- Front left part of the streamlined shell round a landing pod.
- Datum: spar axis (aft positive), wing underside, pod centreline.
- It meets the right-hand shell on the centreline, along a nose line from (-640, -7) to (-1,583, -1,284) mm.
- Its rear edge is at -595, where the pod is 74 mm wide from the centreline at the top, 216 at -640 and 107 at the bottom.
- A removable hatch laps over the last 32 mm. Its 2.9 mm screws sit at -611, at heights -130, -480, -830 and -1,180. They pass freely through this part and bite in nylon pads, 20 mm across and 9 mm thick, glued behind it.
- An air probe with a 12 mm stem stands square to the surface at (-800, -640).
- Its bottom edge, at -1,284, stands on a flat plywood floor and is glued to it.
- A tool must reach an axle's nut, 18 mm across flats, at (-1,250, -1,248), straight across.
- About 50 Pa of air load; sun, rain, -70 °C. Twelve a year.

This is a large, smooth skin with hardly any load, so it should be thin and formed in one pull. ASA stands up to sun and rain, and a sheet vacuum-formed over a simple block suits twelve a year. The part is open toward the centreline and curves steadily away from it, so it lifts off the block without undercuts.

The wall is 0.7 mm. The double curve stiffens it, and the right-hand shell is welded along the nose line. Low temperature makes ASA brittle, so knocks in the cold are the thing to test. So is the glued bottom edge: from 20 to -70 °C, its 1 m of ASA would shrink by about 8 mm, but the plywood floor by less than 1 mm. That strains the edge by about 0.8%, some 20 MPa, far more than the air does. A sample glued to plywood must stand repeated cooling to -70 °C before the part is made.

The edges are trimmed after forming, and the holes drilled:
- four of 3.4 mm under the hatch's lap, for its screws;
- one of 12.2 mm for the probe's stem, square to the surface;
- one of 25 mm for a thin-walled socket on the axle's nut, drilled straight across the pod.

The model, in build123d:

```python
"""Left pod nose."""

import functools
import math
from build123d import *

CHORD = 2440
SLIDE = 0.2
NACELLE_HOLE = 3.4
POD_ROWS = [(-7, -640, 1480, 195), (-220, -800, 1460, 213), (-430, -955, 1420, 225), (-640, -1110, 1360, 229),
            (-850, -1265, 1260, 225), (-1000, -1375, 1150, 211), (-1120, -1463, 1020, 186), (-1210, -1529, 885, 153),
            (-1284, -1583, 750, 110)]
POD_RUN_OUT = [(40, -605, 1482, 190), (-1310, -1602, 697, 91)]
POD_FULLNESS = 0.36  # rounds the trailing edge for the hot sheet
POD_TAPER, SHELL_T, PANEL_T, PLY_T = 0.45, 1, 0.7, 4
HATCH_FROM = -595
HATCH_TO = 180
HATCH_LAP = 32
HATCH_ROWS = (-130, -480, -830, -1180)
PROBE_AT = (-800, -640)
PROBE_STEM = 12
POST_W = 25.4
POST_Y = 200
POD_PIN_Z = -55
ACCESS_D = 25
KEEL_TOP = -964.6
WHEELS = {"Front": (-1250, 200, 50), "Rear": (280, 260, 85)}  # y, diameter, width
WHEEL_PROUD = {"Front": 60, "Rear": 80}
CELLS = (140, 145, 590)
LAGGING = 20
HEATER_T = 1.5
TRAY_T = 1.52
POWER_SIZE = (90, 240, 70)


def sin(degrees):
    return math.sin(math.radians(degrees))


def cos(degrees):
    return math.cos(math.radians(degrees))


POD_BOTTOM = POD_ROWS[-1][0] - PLY_T
BOX_WALL_H = CELLS[2] + HEATER_T
TRAY_Z = KEEL_TOP + POST_W
LID_Z = TRAY_Z + 2 * (TRAY_T + LAGGING) + BOX_WALL_H


def axle_z(wheel):
    return POD_BOTTOM - WHEEL_PROUD[wheel] + WHEELS[wheel][1] / 2


def drop_shape(angle, length, half, taper):
    """A point of a streamlined section with its nose at angle 0: (from the middle toward the nose, across)."""
    return length / 2 * cos(angle), half * sin(angle) * (1 + taper * cos(angle)) / math.sqrt(1 + 0.9 * taper**2)


def pod_side(row, out=0.0):
    """One side of the pod's waterline at a row, nose to tail, standing out from the shell's inner face."""
    z, nose, tail, half = row
    angles, points = range(0, 181, 10), []
    stretch = lambda angle: 1 + POD_FULLNESS * sin(angle) ** 2 * sin(angle / 2) ** 8
    rake = 1 + (POD_ROWS[0][2] - tail) / 700  # where the tail runs under, the wall is longer in plan
    for angle in angles:
        here, before, after = (Vector(*drop_shape(a, (tail - nose) * stretch(a), half, POD_TAPER)) for a in (angle, angle - 0.1, angle + 0.1))
        way = (after - before).normalized()
        points.append(Vector(here.Y - way.X * out, (nose + tail) / 2 - here.X - way.Y * out * (rake if angle > 90 else 1), z))
    ends = [Vector(half * math.radians(1) * (side + POD_TAPER), 0, 0) for side in (1, -1)]
    return Edge.make_spline(points, ends, parameters=list(angles), scale=False)


def bored(places, d, z0, z1, plane=Plane.XY):
    """Round bars from z0 to z1 at places on a plane, to be taken out of a piece."""
    return [Solid.make_cylinder(d / 2, z1 - z0, Plane(plane.from_local_coords((x, y, z0)), z_dir=plane.z_dir)) for x, y in places]


@functools.cache
def pod_skin(wall=SHELL_T, out=0.0):
    """The right side of the pod as it is formed, before it is trimmed."""
    rims = []
    for row in (POD_RUN_OUT[0], *POD_ROWS, POD_RUN_OUT[1]):
        inner, outer = pod_side(row, out), pod_side(row, out + wall)
        rims.append(Wire([inner, Edge.make_line(inner @ 1, outer @ 1), outer, Edge.make_line(outer @ 0, inner @ 0)]))
    return Solid.make_loft(rims)


@functools.cache
def pod_wall(y, z, side=1, out=0.0):
    """A plane on the shell's inner face, or as far out from it in plan, with Z outward and X forward."""
    at, normal = min(pod_skin().find_intersection_points(Axis((0, y, z), (1, 0, 0))), key=lambda hit: hit[0].X)
    normal = Vector(-side * normal.X, -normal.Y, -normal.Z)
    origin = Vector(side * at.X, y, z) + normal * out * math.hypot(normal.X, normal.Y)
    return Plane(origin, x_dir=Vector(0, 0, -side).cross(normal), z_dir=normal)


HATCH_SCREWS = [(y, z) for y in (HATCH_FROM - HATCH_LAP / 2, HATCH_TO + HATCH_LAP / 2) for z in HATCH_ROWS]
FRONT_AXLE, REAR_AXLE = ((y, axle_z(wheel)) for wheel, (y, _, _) in WHEELS.items())
SHELL_HOLES = {"Right pod shell": [(at, ACCESS_D) for at in ((-POST_Y, POD_PIN_Z), (POST_Y, POD_PIN_Z), FRONT_AXLE, REAR_AXLE)],
               "Left pod shell": [(at, ACCESS_D) for at in ((POST_Y, POD_PIN_Z), REAR_AXLE)] + [(at, NACELLE_HOLE) for at in HATCH_SCREWS if at[0] > 0],
               "Left pod nose": [(FRONT_AXLE, ACCESS_D), (PROBE_AT, PROBE_STEM + SLIDE)] + [(at, NACELLE_HOLE) for at in HATCH_SCREWS if at[0] < 0],
               "Pod hatch": [((0, LID_Z + POWER_SIZE[2] / 2), ACCESS_D)] + [(at, NACELLE_HOLE) for at in HATCH_SCREWS]}


def shell_hole(at, d, side):
    """A way for a tool runs across the pod; the other holes stand square to the shell."""
    wall = pod_wall(*at, side)
    return Plane(wall.origin, z_dir=(side, 0, 0)) if d == ACCESS_D else wall


name = "Left pod nose"
side = -1
first = -CHORD
last = HATCH_FROM
out = 0.0

with BuildPart() as shell:
    add(pod_skin() if side > 0 else pod_skin(PANEL_T, out).mirror(Plane.YZ))
    with Locations((0, first, POD_ROWS[-1][0])):
        Box(CHORD, last - first, POD_ROWS[0][0] - POD_ROWS[-1][0], align=(Align.CENTER, Align.MIN, Align.MIN), mode=Mode.INTERSECT)
    add([bar for at, d in SHELL_HOLES[name] for bar in bored([(0, 0)], d, -ACCESS_D, ACCESS_D, shell_hole(at, d, side))], mode=Mode.SUBTRACT)

result = shell.part
```
